- Joins a nylon wheel hub to its steel axle on a small delivery robot that starts, stops and reverses all day. There must be no free turn between them.
- Datum: the boss's inboard end, which may not lie further inboard. Distances run outboard.
- Axle: 5.96 mm across, enters at 0 and ends at 13.5. A flat, 2.3 mm from the axis, runs over its last 12 mm. Its end is tapped M3.
- Hub: a nylon core from 7 to 14, up to 22 mm across, its bore made to suit this part. A radial hole in the rim at 4 gives a key access.
- Torque: 0.21 N m running, 1.4 N m peak, both ways.
- The wheel must come off the axle with hand tools.
- Yearly need: 30.

Nylon gripping a 6 mm axle directly would see 1,400 N mm / (2π × 3² × 7) = 3.5 MPa of shear, reversing all day. A brass core spreads that. Its 15.08 mm knurled seat, 7 mm long, brings it to 0.6 MPa.

The boss is turned in one chucking, so bore and knurl run true to each other. The neck ahead of the knurl is 14.8 mm and slips into the hub. A short cone then leads the knurl in, and an 18 mm flange stops the press.

The 6 mm bore ends in a floor at 13.5. An M3 screw through the remaining 2 mm draws that floor onto the axle's end, metal to metal. It fixes the wheel's position but cannot remove free turn. A radial M4 set screw, 4 mm from the inboard end, does that by bearing on the axle's flat, and the hole in the rim reaches it once the tyre is off. Brass takes the thread and the knurl easily.

The part in build123d (millimetres):

```python
"""Wheel boss. The wheel screw draws its floor onto the axle's end, and its set screw takes up all play at the flat."""

from build123d import *

GEAR_PRESS = 0.08
AXLE_D = 6
AXLE_X = (79.5, 121)
BOSS_X, BOSS_D, BOSS_SEAT_L, BOSS_FLANGE_D, BOSS_FLANGE = (107.5, 123), 15, 7, 18, 1.5  # brass core of each wheel
BOSS_SCREW, BOSS_SCREW_Z = (4, 6), 4  # its set screw, which bears on the axle's flat
CLEAR_M3 = 3.4
UP = Align.CENTER, Align.CENTER, Align.MIN
CUT = Mode.SUBTRACT


def rods(d, z0, z1, places=((0, 0),), mode=Mode.ADD):
    with Locations(*[(x, y, min(z0, z1)) for x, y in places]):
        Cylinder(d / 2, abs(z1 - z0), align=UP, mode=mode)


def rods_x(d, x0, x1, places, mode=Mode.ADD):
    """Cylinders along x, at places (y, z)."""
    with Locations(*[((x0 + x1) / 2, y, z) for y, z in places]):
        Cylinder(d / 2, abs(x1 - x0), rotation=(0, 90, 0), mode=mode)


def lead_in(d, z, way, places=((0, 0),), size=0.5):
    """Chamfers the mouths at z of holes that run up (way 1) or down (-1) from there."""
    with Locations(*[Location((x, y, z), (0 if way > 0 else 180, 0, 0)) for x, y in places]):
        Cone(d / 2 + size, d / 2, size, align=UP, mode=CUT)


def width(faces):
    return faces[1] - faces[0]


BOSS_L, BOSS_FLOOR, BOSS_NECK_D, BOSS_LEAD = width(BOSS_X), AXLE_X[1] - BOSS_X[0], BOSS_D - 0.2, 0.8
BOSS_SEAT = BOSS_L - BOSS_FLANGE - BOSS_SEAT_L, BOSS_L - BOSS_FLANGE

with BuildPart() as boss:
    rods(BOSS_NECK_D, 0, BOSS_SEAT[0])
    chamfer(boss.edges().group_by(Axis.Z)[0], 0.5)
    with Locations((0, 0, BOSS_SEAT[0] - BOSS_LEAD)):
        Cone(BOSS_NECK_D / 2, (BOSS_D + GEAR_PRESS) / 2, BOSS_LEAD, align=UP)
    rods(BOSS_D + GEAR_PRESS, *BOSS_SEAT)  # knurled
    rods(BOSS_FLANGE_D, BOSS_SEAT[1], BOSS_L)
    rods(AXLE_D, 0, BOSS_FLOOR, mode=CUT)
    lead_in(AXLE_D, 0, 1)
    rods(CLEAR_M3, 0, BOSS_L, mode=CUT)
    rods_x(BOSS_SCREW[0], 0, BOSS_D, [(0, BOSS_SCREW_Z)], CUT)  # M4

result = boss.part
```
